An oil tank has to leave room under one half for a set of pumps that enters from behind. One part forms the tank's wall around that room. Measured forward from the tank's rear face and up from its underside, the pumps reach 671 mm forward and 531 mm up. The tank's floor is at 5 mm, its lid's underside at 951 mm, and its front wall 1,120 mm forward.

A partition and an outer side wall, 575 mm apart, close the ends. A return pipe with a 49 mm bore enters through the rear face, 916 mm up and 510 mm from the partition. An 11 kg cooler hangs on that face. The tank may be full of oil. 40 tanks a year.

Three flat walls are needed: down the rear, forward over the pumps and down in front of them. I bend all three from one 4.76 mm S235 sheet, 575 mm wide. Two bends replace two long welded corners that could leak.

The roof over the pumps is 601 mm up, which leaves 70 mm above them for hands and hoses. The front wall stands 860 mm from the rear face, 189 mm past the pumps. The bend at the rear has an inside radius of 50 mm, the other one 6 mm.

Oil pressure is greatest at the foot of the front wall, about 8 kPa. As a strip supported over 575 mm, the sheet there carries 88 MPa, and the tank's floor helps. The return hole is cut at 49.3 mm, the pipe's own bore, so the pipe is welded onto the face around it.

CAD program (OpenSCAD, mm):

```openscad
// Tank pocket, drawn in side view.
//
// x is forward, with the tank's rear face at -2205. y is up, with the tank's underside at 598.9.
// z runs from the partition at 0 to the outer side wall.

$fn = 96;
eps = 0.01;

T5 = 4.76;
T38 = 38.1;
BEND_R = 6;  // inside radius on the brake
RAIL_Z = 510;
BEARER = 50.8;
TANK_X = [-2205, -1080];
TANK_Y = [-600, 330];
TANK_Z = [RAIL_Z + T38 + BEARER, 1555];
// the pumps' room
POCKET_X = -1345;
POCKET_Y = -20;
POCKET_Z = 1200;
TANK_CORNER = 50;
RETURN_STUB_AT = [-530, 1515];
RETURN_STUB = [60.33, 60];

TANK_IN_Y = TANK_Y[0] + T5;
TANK_IN_Z = [TANK_Z[0] + T5, TANK_Z[1] - T5];

// Points along an arc, from one angle to the other.
function arc(centre, r, from, to, steps = $fn / 4) =
    [for (i = [0:steps])
        let (a = from + (to - from) * i / steps)
        centre + r * [cos(a), sin(a)]];

// The section of the bent sheet.
module section() {
    rear_bend = [TANK_X[0] + T5 + TANK_CORNER, POCKET_Z + T5 + TANK_CORNER];
    front_bend = [POCKET_X - BEND_R, POCKET_Z - BEND_R];

    polygon(concat(
        [[TANK_X[0], TANK_IN_Z[1]]],
        arc(rear_bend, TANK_CORNER + T5, 180, 270),
        arc(front_bend, BEND_R, 90, 0),
        [[POCKET_X, TANK_IN_Z[0]], [POCKET_X + T5, TANK_IN_Z[0]]],
        arc(front_bend, BEND_R + T5, 0, 90),
        arc(rear_bend, TANK_CORNER, 270, 180),
        [[TANK_X[0] + T5, TANK_IN_Z[1]]]
    ));
}

difference() {
    linear_extrude(height = POCKET_Y - TANK_IN_Y)
        section();

    // return stub's hole
    translate([TANK_X[0] - eps, RETURN_STUB_AT[1], POCKET_Y - RETURN_STUB_AT[0]])
        rotate([0, 90, 0])
            cylinder(d = RETURN_STUB[0] - 11, h = T5 + 2 * eps);
}
```
